Three of these in a row carry the magnets of a servo rotor and close the magnetic circuit behind them.

- Datum: shaft axis and the core's front face.
- Shaft: plain ground seat, 20.03 mm across, for all three.
- Magnets: eight arcs, 15.55 mm inner radius, parallel sides 10.9 mm apart, 25.4 mm long, glued on, evenly spaced.
- Ends: a balance ring, 36 mm across, lies against the first core's front face and another against the last core's rear face. Each has a recess toward the core, 28.6 mm across and 1.2 mm deep.
- Each row must stand 5° further round than the one before it, and assembly should not need an angle fixture.
- Torque: 11.1 Nm peak for the three, reversing.
- Speed: 5000 rpm.
- Low inertia matters.
- 15,000 a year.

Magnet seats, ribs and angular keys all run along the axis. One press stroke can form them in iron powder, and at 15,000 a year the die is justified. Only the bore is ground.

The body is 31 mm across, which leaves 0.05 mm for glue under the magnets. Ribs 0.6 mm high stand between them, 11.05 mm apart, so each magnet finds its place with 0.15 mm to spare. The core is 25.7 mm long, 0.3 mm more than its magnets, so these never hold two cores apart.

Two conical studs, 1 mm high at 12.75 mm radius, are turned 5° against the sockets in the other face. The next core fits only with that skew.

The 20 mm bore is 0.03 mm tight on the shaft. That gives roughly 60 MPa and a grip near 100 Nm for each core, so no keyway is needed.

The part in CadQuery (millimetres):

```python
"""Rotor core. Carries one row of magnets. Its studs are turned against its sockets by the skew, so the next core fits only that much further round."""

import math
import cadquery as cq

TEETH = 12
CORE_SEAT_D = 20
POLES, ROWS, MAGNET_L, MAGNET_W, MAGNET_T = 8, 3, 25.4, 10.9, 3.15
SKEW = 360 / math.lcm(TEETH, POLES) / ROWS  # from row to row: their detents cancel, to 1 % of the rated torque
CORE_D = 31
CORE_RIB_H = 0.6
CORE_CHAMFER = 0.3
MAGNET_PLAY = 0.15
MAGNET_END_PLAY = 0.3  # each core is longer than its magnets, which go in between the next cores' ribs and the balance rings
CORE_L = MAGNET_L + MAGNET_END_PLAY
STUD_R, STUD_D, STUD_H, STUD_PLAY, STUD_DRAFT = 12.75, 2.4, 1, 0.1, 10  # two on each core clock the next


def lean(length, angle):
    return length * math.tan(math.radians(angle))


def core_outline():
    """Round, with a rib between each two magnets."""
    return (
        cq.Sketch()
        .circle(CORE_D / 2 + CORE_RIB_H)
        .parray(CORE_D / 2, 0, 360, POLES)
        .rect(MAGNET_T, MAGNET_W + MAGNET_PLAY, mode="s")
        .reset()
        .circle(CORE_D / 2)
        .clean()
    )


def studs(z, angle, play):
    """Two opposite cones that stand on z."""
    foot, height = (STUD_D + play) / 2, STUD_H + play
    cone = cq.Solid.makeCone(foot, foot - lean(height, STUD_DRAFT), height)
    return (
        cq.Workplane("XY", origin=(0, 0, z))
        .polarArray(STUD_R, angle, 360, 2)
        .eachpoint(lambda loc: cone.moved(loc), useLocalCoordinates=True)
    )


core = (
    cq.Workplane("XY")
    .placeSketch(core_outline())
    .extrude(CORE_L)
    .faces("<Z")
    .workplane(origin=(0, 0, 0))
    .cskHole(CORE_SEAT_D, CORE_SEAT_D + 2 * CORE_CHAMFER, 90)
    .cut(studs(0, 0, STUD_PLAY))
    .union(studs(CORE_L, SKEW, 0))
)

result = core
```
